The drive of a toy car sits in one long block, and this is its main half. Datum: the block's long middle axis, x along it.

- The block fills x -60 to 20, y ±10, z ±10. A lid covers it from z = 8.5; its rim reaches 1.5 mm in.
- A 3 mm axle runs along z at x 0, y 1.5. Each wheel, 24.9 mm from the middle, may be pressed with 25 N.
- Two gear pins, 1.5 x 16 mm, stand along z at x -8.62 and -17.02, y 0. Their gears' undersides lie at z = -1.2 and -3.8.
- Motor: 15.5 mm across z, 12 across y, 18.6 long, front at x = -26.8, with a 6 mm nose. At the back a bearing, also 6 mm across, stands 0.8 out.
- Two 2 mm screws, 8 long, hold the lid, at (-53, 4.6) and (13, 0). Round them the lid has posts down to z = 0, with the heads seated at z = 1.6; its half of the seat for the motor's nose ends at z = 0 too.
- A grommet with a 3.4 mm neck leaves at x = -60, y -2, z 4.
- Blocks with sockets 6.4 mm clear and 8.2 deep lie at y = -10, centred at (x 5, z 5) and (x -55, z -5).
- Volume: 20,000 a year, put together by hand.

Hand assembly decides the shape: a deep tub, into which pins, gears, axle and motor drop from one side. Splitting the block through the axle would leave everything balancing until it was shut.

It is ABS with 1.5 mm walls. The pins are pressed into bosses on the floor, 0.02 mm tight. The one under the higher gear has a seat over 7 mm deep, which guides the pin first and grips only its last 4.5 mm, so the rest of the core can have draft.

The axle runs in a 3.12 mm bore, 4 mm long. The lid's bearing is 16 mm away, so 25 N on one wheel alone puts 25 x 32.9 / 16 = 51 N on this one. Less its lead-in, that is about 51 / (3 x 3.7) = 4.6 MPa. A wall with a half-round seat takes the motor's nose, ribs hold its flats, and two more stand 0.3 mm behind it.

The grommet lies in a slot open to the rim. Two hollow square studs, 6.48 mm across and 60 mm apart, hold the block against twisting. Slides form them along with the flat sides.

The part in build123d (millimetres):

```python
"""Motor shell. A tub: the pins are pressed into its floor, and gears, axle and motor are dropped in one by one."""

import math
from collections import namedtuple
from build123d import *

X, Y, Z = Vector(1, 0, 0), Vector(0, 1, 0), Vector(0, 0, 1)
DRAFT = 0.55  # degrees, in sockets, on studs and inside cases
GRID = 10
BLOCK_WALL, WALL = 1.8, 1.5  # of the blocks, and of the cases
EDGE_R = 0.5
CORNER_R = WALL / 2
SOCKET = GRID - 2 * BLOCK_WALL  # clear width between wall and ribs
WINDOW_DEPTH = BLOCK_WALL + 0.1  # only a default: the hollows of both studs here end at the block's face
GRIP = 0.08  # of a push fit, taken up by ribs or flats: twice the 0.02 + 0.02 to which the moulds are tuned there
STUD = SOCKET + GRIP
STUD_L = 8
STUD_R = 0.6
STUD_BORE = 3.8
LEAD_IN = 0.3


def drafted(outline, amount, taper):
    """A sketch extruded by amount; it narrows by taper degrees a side as it goes."""
    plane = outline.workplanes[0]
    with BuildPart() as prism:
        extrude(outline.sketch, amount=amount, dir=plane.z_dir)
        if taper:
            walls = [face for face in prism.faces() if abs(face.normal_at().dot(plane.z_dir)) < 0.5]
            draft(walls, Plane(plane.origin, z_dir=plane.z_dir * math.copysign(1, amount)), taper)
    return prism.part


def face_plane(cell, way):
    """The face of a grid cell that looks along way."""
    return Plane(cell + way * GRID / 2, x_dir=Y if abs(way.X) > 0.5 else X, z_dir=way)


def stud(cell, way, length=STUD_L, lead=LEAD_IN):
    """A square stud on a cell's face, with its lead-in."""
    with BuildPart() as peg:
        with BuildSketch(face_plane(cell, way), mode=Mode.PRIVATE) as outline:
            RectangleRounded(STUD, STUD, STUD_R)
        add(drafted(outline, length, DRAFT))
        chamfer(peg.faces().sort_by(Axis(cell, way))[-1].edges(), lead)
    return peg.part


def stud_bore(cell, way, depth=WINDOW_DEPTH):
    """The hollow of a stud, down to depth under the cell's face."""
    with BuildPart() as bore:
        with BuildSketch(face_plane(cell, way).offset(STUD_L), mode=Mode.PRIVATE) as outline:
            Rectangle(STUD_BORE, STUD_BORE)
        add(drafted(outline, -STUD_L - depth, DRAFT))
    return bore.part


GRIP_L = 4.5  # the longest seat that leaves its core without draft
Mesh = namedtuple("Mesh", "module pinion wheel centres")


def rod(d, z0, z1, at=(0, 0), taper=0):
    """A round post or core pin, d across at z0; with draft it narrows toward z1."""
    with BuildPart() as post:
        with BuildSketch(Plane.XY.offset(z0), mode=Mode.PRIVATE) as outline:
            with Locations(tuple(at)[:2]):
                Circle(d / 2)
        add(drafted(outline, z1 - z0, taper))
    return post.part


def bar(x0, x1, y0, y1, z0, z1, taper=0, radius=0):
    """A rib, pad or pocket, to size at z0; with draft it narrows toward z1."""
    with BuildPart() as rib:
        with BuildSketch(Plane.XY.offset(z0), mode=Mode.PRIVATE) as outline:
            with Locations(((x0 + x1) / 2, (y0 + y1) / 2)):
                Rectangle(abs(x1 - x0), abs(y1 - y0))
            if radius:
                fillet(outline.vertices(), radius)
        add(drafted(outline, z1 - z0, taper))
    return rib.part


def tub(x0, x1, y0, y1, mouth, floor):
    """The drafted room inside a case, rounded where its walls meet each other and the floor."""
    with BuildPart() as room:
        add(bar(x0, x1, y0, y1, mouth, floor, DRAFT))
        rim = room.faces().sort_by(Axis.Z, reverse=mouth > floor)[0].edges()
        fillet(room.edges() - rim, CORNER_R)
    return room.part


def pointed(shape, way, lead=LEAD_IN):
    """A pin, spigot or tongue with a lead-in on the end that looks along way."""
    with BuildPart() as peg:
        add(shape)
        chamfer(peg.faces().sort_by(Axis((0, 0, 0), way))[-1].edges(), lead)
    return peg.part


def bore(d, z0, z1, at=(0, 0), lead=LEAD_IN, taper=0):
    """A round hole with a lead-in at its mouth z0."""
    with BuildPart() as hole:
        add([rod(d, z0, z1, at, taper), rod(d + 2 * lead, z0, z0 + math.copysign(lead + 0.02, z1 - z0), at, 45)])
    return hole.part


def press_seat(d, z0, z1, at=(0, 0)):
    """A deep blind hole that guides a pin from its mouth z0 on, and grips it at the bottom."""
    neck = z1 + math.copysign(GRIP_L, z0 - z1)
    with BuildPart() as hole:
        add([bore(d + 0.15, z0, neck, at, taper=DRAFT), bore(d, neck, z1, at, 0.04)])
    return hole.part


SERVO_WALL = 1.2  # of the ribs, and of the walls round the axle and behind the grommet
GROMMET_SLOT = 3.3
PILOT_D = 1.6
JOURNAL_PLAY = 0.12
PIN_D = 1.5
PIN_BOSS = 3.2
PIN_GRIP = 0.02
END_PLAY = 0.1
MOTOR_SLACK = 0.3


def lead_slot(outlet, seam):
    """The slot in which a grommet lies, open to the seam."""
    x, y, z = outlet
    return bar(x - 0.2, x + WALL + 0.3, y - GROMMET_SLOT / 2, y + GROMMET_SLOT / 2, z - GROMMET_SLOT / 2, seam, -DRAFT)


AXLE_D = 3
MOTOR_X = (-60, 20)
MOTOR_ROOM = GRID - WALL  # half the width inside, and the height of the lid's seam
MOTOR_STUDS = [(Vector(5, -5, 5), -Y), (Vector(-55, -5, -5), -Y)]
AXLE_OFF = Vector(0, 1.5)  # off the middle, so that the tyres clear what the block is plugged into
DRIVE_MESHES = [Mesh(0.4, 9, 28, 7.4), Mesh(0.4, 9, 33, 8.4), Mesh(0.5, 10, 25, 8.75)]  # 28.5 to 1; the first wheel is a crown
MIDDLE_AT = -X * math.sqrt(DRIVE_MESHES[2].centres**2 - AXLE_OFF.Y**2)
CROWN_AT = MIDDLE_AT - X * DRIVE_MESHES[1].centres
MIDDLE_Z, CROWN_Z, AXLE_GEAR_Z = (-1.2, 1.6, 6), (-3.8, -1.5, 2), (2.6, 5.6, 6)  # underside of each, where its pinion or hub begins, and its top
DRIVE_PINS = [(MIDDLE_AT, MIDDLE_Z), (CROWN_AT, CROWN_Z)]
DRIVE_MOTOR_D = 15.5
DRIVE_MOTOR_FLATS = 12
DRIVE_MOTOR_L = 18.6
DRIVE_MOTOR_NOSE = 6
DRIVE_MOTOR_X = CROWN_AT.X - 9.8
SHELL_SCREWS = [(-53, 4.6), (13, 0)]
SHELL_SCREW_SEAT, SCREW_L = 1.6, 8
MOTOR_LEAD_EXIT = Vector(MOTOR_X[0], -2, 4)


def cross_rod(d, plane, length):
    """A round seat or hole along the plane's normal, centred on it."""
    with BuildPart() as seat:
        with BuildSketch(plane):
            Circle(d / 2)
        extrude(amount=length / 2, both=True)
    return seat.part


def motor_case(z0, z1):
    """The slice of the motor block's solid body from z0 to z1."""
    with BuildPart() as case:
        add(bar(*MOTOR_X, -GRID, GRID, -GRID, GRID, radius=0.8))
        fillet(case.edges().filter_by(Plane.XY), EDGE_R)
        add(bar(MOTOR_X[0], MOTOR_X[1], -GRID, GRID, z0, z1), mode=Mode.INTERSECT)
    return case.part


def motor_cradle(side, half):
    """What holds the motor on that side of its axis: a wall with a half-round seat for its nose, and a pad under its can."""
    pad = DRIVE_MOTOR_X - DRIVE_MOTOR_L + 2
    with BuildPart() as cradle:
        add(bar(DRIVE_MOTOR_X, DRIVE_MOTOR_X + WALL, -half, half, side * MOTOR_ROOM, 0, DRAFT))
        add(cross_rod(DRIVE_MOTOR_NOSE, Plane.YZ.offset(DRIVE_MOTOR_X), 5), mode=Mode.SUBTRACT)
        add(bar(pad, pad + SERVO_WALL, -2, 2, side * MOTOR_ROOM, side * (DRIVE_MOTOR_D / 2 + 0.05)))
    return cradle.part


floor, wall, behind = -MOTOR_ROOM, MOTOR_ROOM + 0.5, DRIVE_MOTOR_X - DRIVE_MOTOR_L - MOTOR_SLACK
x, y, z = MOTOR_LEAD_EXIT
with BuildPart() as shell:
    add(motor_case(-GRID, MOTOR_ROOM))
    add(tub(MOTOR_X[0] + WALL, MOTOR_X[1] - WALL, -MOTOR_ROOM, MOTOR_ROOM, MOTOR_ROOM, floor), mode=Mode.SUBTRACT)
    add([rod(PIN_BOSS + 0.5, floor, levels[0] - END_PLAY / 2, at, DRAFT) for at, levels in DRIVE_PINS])
    add([rod(AXLE_D + 2 * SERVO_WALL, floor, -AXLE_GEAR_Z[2], AXLE_OFF), *[rod(4.4, floor, 0, at, DRAFT) for at in SHELL_SCREWS], motor_cradle(-1, wall)])
    for side in (-1, 1):
        add(pointed(bar(behind - SERVO_WALL, behind, side * 3.6, side * wall, floor, 3, DRAFT), Z))  # behind the motor
        add([pointed(bar(rib, rib + SERVO_WALL, side * DRIVE_MOTOR_FLATS / 2, side * wall, floor, 3, DRAFT), Z) for rib in (behind + 4, DRIVE_MOTOR_X - 4)])  # on its flats
    add([press_seat(PIN_D - PIN_GRIP, MIDDLE_Z[0] - END_PLAY / 2, floor, MIDDLE_AT), bore(PIN_D - PIN_GRIP, CROWN_Z[0] - END_PLAY / 2, floor, CROWN_AT)], mode=Mode.SUBTRACT)
    add([bore(AXLE_D + JOURNAL_PLAY, -AXLE_GEAR_Z[2], -GRID, AXLE_OFF), *[bore(PILOT_D, 0, SHELL_SCREW_SEAT - SCREW_L - 1, at, taper=DRAFT) for at in SHELL_SCREWS]], mode=Mode.SUBTRACT)
    add([lead_slot(MOTOR_LEAD_EXIT, MOTOR_ROOM), bar(x + SERVO_WALL, x + 2 * WALL, y - 2.4, y + 2.4, z - 2.4, MOTOR_ROOM, -DRAFT)], mode=Mode.SUBTRACT)  # the wall is thinner behind the grommet
    for cell, way in MOTOR_STUDS:
        add(stud(cell, way))
        add(stud_bore(cell, way, 0), mode=Mode.SUBTRACT)

result = shell.part
```
